A magnet rotor that spins at 20,000 rpm needs something at each end to close off the magnets and give the balancing machine metal to remove. The rotor's steel core ends in a neck 8.96 mm across and 1.5 mm long; the magnets beside it are 15.4 mm across, and a thin sleeve of 15.6 mm bore slides over everything and is glued. Make 2,000 a year.

Steel here would lead flux round the magnets' ends instead of through the air gap, so the ring has to be non-magnetic. Brass C360 is, and it is also dense: each drilled hole removes more imbalance than the same hole in aluminium. It turns and drills cleanly.

The ring is 15.4 mm across, level with the magnets, so the sleeve has one even surface to sit on. Its 9 mm bore fits the neck with 0.02 mm a side for glue, which keeps it centred. At 1.5 mm thick it ends flush with the core. The bore has 0.3 mm lead-ins and the rim a 0.2 mm chamfer, which helps the sleeve over it.

CAD program (FreeCAD, mm):

```python
"""Balance ring."""

import FreeCAD as App
import Part
from FreeCAD import Vector

BREAK = 0.2  # chamfer of the outer rim
LEAD_IN = 0.3
CORE_NECK_D = 9
ROTOR_D, SLEEVE_T, SLEEVE_PLAY = 16, 0.2, 0.2  # epoxy fills the play, which takes up the drawn tube's bore
RING_T = 1.5
RING_D = ROTOR_D - 2 * SLEEVE_T - SLEEVE_PLAY


def rims(part, d, z):
    """The round edges of diameter d at height z."""
    return [e for e in part.Edges if isinstance(e.Curve, Part.Circle) and abs(2 * e.Curve.Radius - d) < 1e-3 and abs(e.Curve.Center.z - z) < 1e-3]


d = RING_D
bore = CORE_NECK_D
length = RING_T
outer_chamfer = BREAK
inner_chamfer = LEAD_IN

piece = Part.makeCylinder(d / 2, length)
piece = piece.cut(Part.makeCylinder(bore / 2, length))
for size, across in ((outer_chamfer, d), (inner_chamfer, bore)):
    if size:
        piece = piece.makeChamfer(size, rims(piece, across, 0) + rims(piece, across, length))

result = piece
Part.show(result)
```
